Each arm of a 0.87 kg drone needs a landing foot under its motor, 12,000 a year in all. Take the motor axis as datum, with u toward the arm's tip. The arm is 6 mm thick, 17.2 mm wide beside the motor, and tapers to 5.4 mm at u = 15. It has a drop-shaped hole through it, of radius 0.8 at u = 8.3 and 1.6 at u = 11. Four M3 screws with 5.7 mm heads enter from below on a 16 mm circle, at 45 degrees to the arm, and the motor's shaft end turns in a 6 mm hole. The lowest part of the frame's belly hangs 7.2 mm below the arms. A 1 m drop onto grass brings 2.1 J to each foot, and the foot must stay on through it.

TPU gives on landing and springs back, and 12,000 a year pay for an injection mould. The sole lies 10 mm below the arm, which keeps the belly 2.8 mm off flat ground.

A wall, about 1.8 mm thick at the sides, wraps the arm's tip and rises 5.2 mm up its edge, so a sideways scrape pushes on the arm and not only on the fixings. A 5 mm peg fills the drop-shaped hole, which also stops the foot from turning. Three small ribs on the peg bite 0.2 mm and hold the foot before the motor is fitted.

The two outer motor screws pass through a 2 mm web. Their holes are 4.3 mm, to grip 4.5 mm metal spacers, because a screw clamped on TPU alone would work loose. The two inner heads have open recesses and seat on the arm itself. The outer screws must therefore be 2 mm longer than the inner ones: one length for all would leave the outer pair short of thread, or drive the inner pair toward the motor's windings. A 4.5 mm deep relief keeps the turning shaft end clear. Whether the foot stays on in the 1 m drop is to be tested.

The model, in CadQuery:

```python
"""Foot. Drawn about the motor axis. It wraps the arm's tip, and its peg is tight in the drop-shaped hole; in flight two motor screws hold it too."""

import math

import cadquery as cq

FOOT_H = 10
ARM_T = 6
Z_ARM = FOOT_H
INSIDE_R, OUTSIDE_R = 1.5, 0.6  # corners of routed outlines
DRAFT = 1
SOFT_GRIP = 0.2  # a side at the peg's ribs, but on the diameter at the spacers' holes
MOTOR_CIRCLE, MOTOR_BORE = 16, 6  # 2306 motor face: four M3 on a 16 circle, and the opening under its turning shaft
DROP_U, DROP_R = (8.3, 11), (0.8, 1.6)  # drop-shaped hole for the foot's peg, from the motor axis
MOTOR_PAD = [(-8, 8.2), (-3, 8.2), (-0.2, 6.4), (2, 8.6), (8.5, 8.6), (15, 2.7)]
LIMITER_D = 4.5
FOOT_STEP, FOOT_RIM = 9.3, 15.2
FOOT_WALL = [(-0.6, 6), (-0.6, 7.3), (1.8, 10.5), (9, 10.5), (18.7, 2), (17.3, 1)]
FOOT_BODY = [(-5, 4, Z_ARM), (-0.6, 7, Z_ARM), (2, 10, Z_ARM), (8.8, 10, Z_ARM), (16.9, 2.8, Z_ARM), (2, 10, 9), (8.8, 10, 9), (16.9, 2.8, 7),
             (-4.6, 3, 2), (14, 3.6, 3.3), (-3, 4.2, 1), (1.5, 3, 0), (9, 2.6, 0)]
FOOT_HEAD_D, FOOT_HEAD_Z, FOOT_RELIEF_Z, PEG_TOP, PEG_BORE = 6.2, 8, 5.5, 15, 1.7
PEG_GRIP, PEG_RIB_R, PEG_RIB_H = 0.04, 0.45, 3.5  # the peg is snug, and its three ribs do the gripping


def both_edges(half):
    """A half outline and its mirror image in y."""
    return [*[(x, -y, *rest) for x, y, *rest in half], *reversed(half)]


def convex_hull(points):
    """The convex solid around the points."""
    points = [cq.Vector(*p) for p in points]
    seen, faces = [], []
    for i, p in enumerate(points):
        for j, q in enumerate(points[:i]):
            for r in points[:j]:
                normal = (q - p).cross(r - p)
                if normal.Length < 1e-9:
                    continue
                normal = normal.normalized()
                heights = [(v - p).dot(normal) for v in points]
                if min(heights) < -1e-6 and max(heights) > 1e-6:
                    continue  # points on both sides, so not a face
                on = [k for k, h in enumerate(heights) if abs(h) < 1e-6]
                if on in seen:
                    continue
                seen.append(on)
                rim = [
                    cq.Edge.makeLine(points[a], points[b])
                    for a in on
                    for b in on
                    if a != b
                    and all(
                        (points[b] - points[a]).cross(points[c] - points[a]).dot(normal) > 1e-6
                        for c in on
                        if c not in (a, b)
                    )
                ]
                faces.append(cq.Face.makeFromWires(cq.Wire.assembleEdges(rim)))
    return cq.Solid.makeSolid(cq.Shell.makeShell(faces))


def drop(grow=0):
    """The drop-shaped hole, about the motor axis."""
    (u0, u1), (r0, r1) = DROP_U, [r + grow for r in DROP_R]
    s = (r1 - r0) / (u1 - u0)
    c = (1 - s * s) ** 0.5
    return (
        cq.Workplane("XY", origin=(0, 0, Z_ARM))
        .moveTo(u0 - r0 * s, -r0 * c)
        .lineTo(u1 - r1 * s, -r1 * c)
        .threePointArc((u1 + r1, 0), (u1 - r1 * s, r1 * c))
        .lineTo(u0 - r0 * s, r0 * c)
        .threePointArc((u0 - r0, 0), (u0 - r0 * s, -r0 * c))
        .close()
    )


def inside_corner(edge):
    return abs(edge.Center().x - MOTOR_PAD[2][0]) < 0.01


# the arm's tip
arm = (
    cq.Workplane("XY", origin=(0, 0, Z_ARM))
    .polyline(both_edges(MOTOR_PAD))
    .close()
    .extrude(ARM_T)
    .edges("|Z")
    .filter(lambda e: not inside_corner(e))
    .fillet(OUTSIDE_R)
    .edges("|Z")
    .filter(inside_corner)
    .fillet(INSIDE_R)
)

peg = drop(PEG_GRIP).extrude(PEG_TOP - Z_ARM).faces(">Z").edges().chamfer(0.3)

foot = (
    cq.Workplane("XY", origin=(0, 0, FOOT_STEP))
    .polyline(both_edges(FOOT_WALL))
    .close()
    .extrude(FOOT_RIM - FOOT_STEP, taper=DRAFT)
    .union(cq.Workplane(obj=convex_hull(both_edges(FOOT_BODY))))
    .cut(arm)
    .union(peg)
)

# crush ribs
rib = (
    cq.Workplane("XZ")
    .polyline([
        (0, 0),
        (PEG_RIB_R, 0),
        (PEG_RIB_R, PEG_RIB_H),
        (PEG_RIB_R - 1.5 * SOFT_GRIP, PEG_RIB_H + 1),
        (0, PEG_RIB_H + 1),
    ])
    .close()
    .revolve(360, (0, 0), (0, 1))
)
rib_u = DROP_R[1] + SOFT_GRIP - PEG_RIB_R
for x, y in ((0, -rib_u), (rib_u, 0), (0, rib_u)):
    foot = foot.union(rib.translate((DROP_U[1] + x, y, Z_ARM)))

foot = foot.cut(
    cq.Workplane("XY", origin=(DROP_U[1], 0, FOOT_RELIEF_Z)).circle(PEG_BORE / 2).extrude(PEG_TOP - FOOT_RELIEF_Z)
)

# room for the motor's shaft end
foot = foot.cut(
    cq.Workplane(obj=cq.Solid.makeCone(
        MOTOR_BORE / 2, MOTOR_BORE / 2 + 0.2, Z_ARM - FOOT_RELIEF_Z, cq.Vector(0, 0, FOOT_RELIEF_Z)
    ))
)

screw = MOTOR_CIRCLE / 2 * math.sqrt(0.5)
for y in (-screw, screw):
    # the two outer motor screws pass through it, and clamp on limiters
    head = cq.Solid.makeCone(FOOT_HEAD_D / 2 + 0.15, FOOT_HEAD_D / 2, FOOT_HEAD_Z, cq.Vector(screw, y, 0))
    limiter = cq.Workplane("XY").center(screw, y).circle((LIMITER_D - SOFT_GRIP) / 2).extrude(Z_ARM)
    # the heads of the two inner ones seat on the arm
    inner_head = cq.Solid.makeCone(FOOT_HEAD_D / 2 + 0.2, FOOT_HEAD_D / 2, Z_ARM, cq.Vector(-screw, y, 0))
    foot = foot.cut(cq.Workplane(obj=head)).cut(limiter).cut(cq.Workplane(obj=inner_head))

result = foot
```
